A sliding rail holds the rear edge of circuit boards up to 500 mm wide, while three spring plungers in it push the board forward against a fixed stop. It runs on two flat beams; their top is the height datum. Guide shoes in the beams, 522 apart, each send up a key 8.1 wide and 2 high, and an M5 thumb screw pulls the rail down onto each. The board's underside lies at height 8 and its usual thickness is 1.6. The plungers are M5, 18 long, with a 2.4 mm pin that stands out 8, a stroke of 2.3 and 6 to 12 N each. Hoses pass overhead at height 35, and the thumb screws' heads are 5 high. It works in warm gas. Volume: 120 a year.

Up to 3 x 12 = 36 N push back on the rail between clamps 522 apart, and the board must stay straight. A 6061 bar of 30 x 25 bends less than 0.05 mm: 36 x 522³/(48 x 69 000 x 32 500), counting only the 25 mm that remain behind the ledge. It is sawn, milled from three sides and anodised.

The ledge is 5 deep at height 8, enough to carry the edge without covering parts. Height 25 plus a 5 mm screw head stays under the hoses.

Two grooves, 3 deep, fit over the shoes' keys. The right one is 8.15 wide: with 0.05 of play it, not its 5.5 screw hole, keeps the rail square as it slides. The left one is 9.5 wide and its screw hole 6.6, because between the grooves the rail grows 522 x 0.000023 = 0.012 mm for each kelvin that it is warmer than the frame. With two close grooves, their 0.05 and the shoes' 0.1 of play in their 8.2 slots would be used up at 12 K, and the rail would jam when hot. The wide groove leaves 0.7 either way at its key, enough for 0.7/0.012 = 58 K.

The plungers screw in from the back, where they can be adjusted with the board in place. Only their pins pass the front wall, through 2.5 holes centred 1.6 above the ledge, so the lower half of each pin meets the edge of a 1.6 board. The rail is 617 long, with the longer overhang on the left.

The part in OpenSCAD (millimetres):

```openscad
// Rear board rail.

$fn = 96;
eps = 0.01;

function mid(span) = (span[0] + span[1]) / 2;
function size(span) = span[1] - span[0];
function around(middle, width) = [middle - width / 2, middle + width / 2];

// M5
M = 5;
PITCH = 0.8;
CLEARANCE = 5.5;
TAP_DRILL = 4.2;

// Positions in the machine
TABLE_X = -47;
FRAME_Z = [879, 904];
FRAME_RAIL_X = [TABLE_X + 226, TABLE_X + 276];
FRAME_RAIL_Y = [-400, 150];
FRAME_X = [2 * TABLE_X - FRAME_RAIL_X[1], FRAME_RAIL_X[1]];
T_SLOT_X = TABLE_X + 261;
T_SLOT_MOUTH = 8.2;  // size 8 slot
BOARD_Z = 912;
LEDGE = 5;
REAR_RAIL_X = [-388, FRAME_X[1]];
REAR_RAIL_Y = [117, 147];
REAR_RAIL_Z = [FRAME_Z[1], 929];
SLOT_X = [2 * TABLE_X - T_SLOT_X, T_SLOT_X];
SLOT_NUT_L = 24;
NUT_WEB = 2;
GUIDE_W = T_SLOT_MOUTH - 0.1;
// left and right; the left key and screw have room for the rail to grow with heat
GROOVE_W = [9.5, GUIDE_W + 0.05];
LOOSE_HOLE = 6.6;
CLAMP_HOLES = [LOOSE_HOLE, CLEARANCE];
CLAMP_Y = FRAME_RAIL_Y[1] - SLOT_NUT_L / 2;
CLIP_PITCH = 25;
CLIP_X = [for (k = [-1, 0, 1]) TABLE_X + 6 * CLIP_PITCH * k];
PLUNGER_Z = BOARD_Z + 1.6;  // they push the board against the front rail
PLUNGER_THREAD = 19;

module block(x, y, z) {
    translate([x[0], y[0], z[0]])
        cube([size(x), size(y), size(z)]);
}

// A threaded hole down from z = 0, with room for the tap.
module blind_thread(depth) {
    translate([0, 0, -depth])
        cylinder(d = M, h = depth + eps);
    translate([0, 0, -depth - 3 * PITCH])
        cylinder(d = TAP_DRILL, h = depth + 3 * PITCH);
}

module rail() {
    difference() {
        block(REAR_RAIL_X, REAR_RAIL_Y, REAR_RAIL_Z);

        // ledge for the board
        block([REAR_RAIL_X[0] - eps, REAR_RAIL_X[1] + eps],
              [REAR_RAIL_Y[0] - eps, REAR_RAIL_Y[0] + LEDGE],
              [BOARD_Z, REAR_RAIL_Z[1] + eps]);

        for (i = [0, 1]) {
            // clamp screws
            translate([SLOT_X[i], CLAMP_Y, REAR_RAIL_Z[0] - eps])
                cylinder(d = CLAMP_HOLES[i], h = size(REAR_RAIL_Z) + 2 * eps);

            // the right shoe's key keeps the rail square
            block(around(SLOT_X[i], GROOVE_W[i]),
                  [REAR_RAIL_Y[0] - eps, REAR_RAIL_Y[1] + eps],
                  [REAR_RAIL_Z[0] - eps, REAR_RAIL_Z[0] + NUT_WEB + 1]);
        }

        // board plungers, threaded in from the back
        for (x = CLIP_X) {
            translate([x, REAR_RAIL_Y[1], PLUNGER_Z])
                rotate([-90, 0, 0])
                    blind_thread(PLUNGER_THREAD);
            translate([x, REAR_RAIL_Y[0] + LEDGE - eps, PLUNGER_Z])
                rotate([-90, 0, 0])
                    cylinder(d = 2.5, h = 5 + eps);
        }
    }
}

// The piece's origin is the middle of its underside.
translate([-mid(REAR_RAIL_X), -mid(REAR_RAIL_Y), -REAR_RAIL_Z[0]])
    rail();
```
